- One of two folding blades on a rotor that turns anticlockwise, seen from above.
- Datum: the flat top of the motor bell (z 0) and the shaft axis.
- Pivot: a fixed steel shoulder, Ø2.7 and 3.6 mm long, 4.7 mm from the shaft, under a Ø5 head. The blade swings freely on it and is thrown straight by its speed.
- Thrust of the pair: 0.60 N at 9,000 rpm in hover, 1.56 N at 14,400 rpm. Hover power decides the flight time.
- Room: the next shaft is 150 mm away; the back of the arm runs 3 mm below the bell's top.
- It meets twigs, sun and damp air, and the owner replaces it.
- 400,000 a year.

A large disc costs least power, so the tip runs at 65 mm and leaves 20 mm to the next rotor. The chord is about 16 mm at 20 mm radius and 9 mm at 54 mm, while the pitch falls from about 15° to 9°, because the outer part meets the air faster.

Thin sections save mass and drag. I mould the blade in PA6 with 30 % glass, which fills 0.8 mm and stays stiff enough to keep its pitch. The section thickens to 1.3 mm at the root. There, a 0.8 g blade at 14,400 rpm pulls about 55 N on some 5 mm², or 11 MPa.

The hub is 3.45 mm high under a 3.6 mm shoulder, and its bore is 2.85 mm on 2.7 mm, so the screw can be tight while the blade swings. The trailing edge dips 1.5 mm below the bell's top and still clears the arm.

The model, in FreeCAD:

```python
"""Blade CCW. The origin is on the pivot's axis, level with the bell's top; the shaft's axis is at x = -4.7."""

import math
import FreeCAD as App
import Part
from FreeCAD import Vector

BLADE_PIVOT, BLADE_HUB_D, BLADE_HUB_HIGH, BLADE_BORE = 4.7, 4.9, 3.45, 2.85
BLADE_ROWS = [  # radius, leading edge y and z, trailing edge y and z, thickness
    (6.2, 1.6, 2.3, -1.6, 1.5, 1.3), (9, 3.2, 2.7, -3.2, 1.25, 1.15), (12, 5.3, 3.0, -7.3, 0.1, 1.0), (14.5, 6.3, 3.15, -9.3, -1.1, 0.95),
    (20, 6.8, 3.2, -9.1, -1.2, 0.9), (30, 6.6, 3.2, -7.9, -0.4, 0.85), (42, 5.7, 3.3, -6.2, 0.8, 0.8), (54, 4.3, 3.4, -4.6, 2.0, 0.8),
    (61, 3.0, 3.55, -3.7, 2.8, 0.8), (64.3, 2.1, 3.6, -3.2, 3.15, 0.8), (65, 0.7, 3.55, -1.9, 3.3, 0.8)]
BLADE_SECTION = {0.0: 0.82, 0.2: 0.98, 0.45: 1, 0.7: 1, 0.9: 0.97, 1.0: 0.8}  # share of the thickness, along the chord from the trailing edge


def slope(degrees):
    return math.tan(math.radians(degrees))


def camber(row, t):
    """A point of a blade's mean line, from the trailing edge (t = 0) to the leading edge (t = 1)."""
    r, y1, z1, y0, z0, _ = row
    return Vector(r - BLADE_PIVOT, y0 + (y1 - y0) * t, z0 + (z1 - z0) * t + 0.18 * (y1 - y0) * t * (1 - t))


def between(a, b, t):
    return tuple(u + (v - u) * t for u, v in zip(a, b))


def blade_rows():
    """The rows, smoothed by cutting their corners twice and taken at even steps: a loft through uneven sections ripples."""
    rows, count = BLADE_ROWS, 26
    for _ in range(2):
        rows = [rows[0], *(between(a, b, t) for a, b in zip(rows, rows[1:]) for t in (0.25, 0.75)), rows[-1]]
    run = [0]
    for a, b in zip(rows, rows[1:]):
        run.append(run[-1] + math.dist(a[:5], b[:5]))
    even = []
    for k in range(count + 1):
        s = run[-1] * k / count
        i = min(sum(d <= s for d in run), len(rows) - 1)
        even.append(between(rows[i - 1], rows[i], (s - run[i - 1]) / (run[i] - run[i - 1])))
    return even


def blade_section(row):
    half = [Vector(0, 0, row[5] * share / 2) for share in BLADE_SECTION.values()]
    upper = [camber(row, t) + h for t, h in zip(BLADE_SECTION, half)]
    lower = [camber(row, t) - h for t, h in zip(BLADE_SECTION, half)]
    faces = []
    for points in (upper, lower):
        curve = Part.BSplineCurve()
        curve.interpolate(Points=points, Parameters=list(BLADE_SECTION))
        faces.append(curve.toShape())
    return Part.Wire([faces[0], Part.makeLine(upper[-1], lower[-1]), faces[1], Part.makeLine(lower[0], upper[0])])


blade = Part.makeLoft([blade_section(row) for row in blade_rows()], True, False, False, 8)
hub = Part.makeCone(BLADE_HUB_D / 2, BLADE_HUB_D / 2 - BLADE_HUB_HIGH * slope(0.5), BLADE_HUB_HIGH)
bore = Part.makeCylinder(BLADE_BORE / 2, BLADE_HUB_HIGH + 1)

result = blade.fuse(hub).cut(bore)
Part.show(result)
```
